A plastic ring closes the lower end of a robot's skirt and turns with the figure. Four of these parts hang it from the steel frame.

The frame's plate is 5 mm thick, and its underside is the datum. The ring's top lies 101 mm below it and is 3 mm thick. Both have 5.5 mm holes in line, on a radius of 197 mm about the turning axis, at 60° and 120° to either side of the front. M5 × 16 button screws go in from above the plate and from below the ring.

The ring weighs about 0.6 kg and carries nothing else but the odd knock. The fitter has to hold the part still while he drives the second screw. Indoors, with occasional spills. 800 a year.

Each hanger carries about 1.5 N, so length and handling decide the part, not strength. Hexagon bar of 6061-T6, 10 mm across flats, gives the fitter's spanner a grip, needs no coating indoors, and only has to be sawn to 101 mm and tapped.

Both ends get the same M5 thread, 14 mm deep, so the part fits either way up. The screw through the 5 mm plate reaches in 11 mm, and the one through the 3 mm ring 13 mm, so neither bottoms. The core holes go 2.4 mm deeper for the tap's lead. Round the thread there is still 2.5 mm of metal at the flats.

The part in FreeCAD (millimetres):

```python
"""Ring hanger. z = 0 is its lower end, on the ring; the plate's underside, the datum, lies at z = 101.

The heights from HEM_Z to KERB_Z that give its length count from the ground.
"""

import math

import FreeCAD as App
import Part
from FreeCAD import Vector

HEM_Z = 188
KERB_H = 8
PLATE_T = 5
CHASSIS_Z = 19
CHASSIS_T = 6
FLOOR_Z = CHASSIS_Z + CHASSIS_T
PILLAR_L = 240
DECK_Z = FLOOR_Z + PILLAR_L
SLEW_Z = DECK_Z + PLATE_T
SLEW_W = 15
GEAR_Z = SLEW_Z + SLEW_W
GEAR_HUB = 4
GEAR_W = 8
TABLE_Z = GEAR_Z + GEAR_HUB + GEAR_W
ROD_AF = 10
ROD_THREAD = 14
UP = Vector(0, 0, 1)
DOWN = Vector(0, 0, -1)
PITCH = {3: 0.5, 4: 0.7, 5: 0.8, 6: 1, 8: 1.25}


def tapped_hole(body, point, direction, d, depth):
    """A blind thread, with its core hole three pitches deeper."""
    body = body.cut(Part.makeCylinder(d / 2, depth, point, direction))
    return body.cut(Part.makeCylinder((d - PITCH[d]) / 2, depth + 3 * PITCH[d], point, direction))


KERB_Z = HEM_Z + KERB_H
HANGER_L = TABLE_Z - KERB_Z
length = HANGER_L

corner_r = ROD_AF / 2 / math.cos(math.radians(30))
corners = [
    Vector(corner_r * math.cos(math.radians(60 * i)), corner_r * math.sin(math.radians(60 * i)), 0)
    for i in range(6)
]
rod = Part.Face(Part.makePolygon(corners + corners[:1])).extrude(UP * length)
rod = tapped_hole(rod, Vector(0, 0, 0), UP, 5, ROD_THREAD)
rod = tapped_hole(rod, Vector(0, 0, length), DOWN, 5, ROD_THREAD)

result = rod
Part.show(result)
```
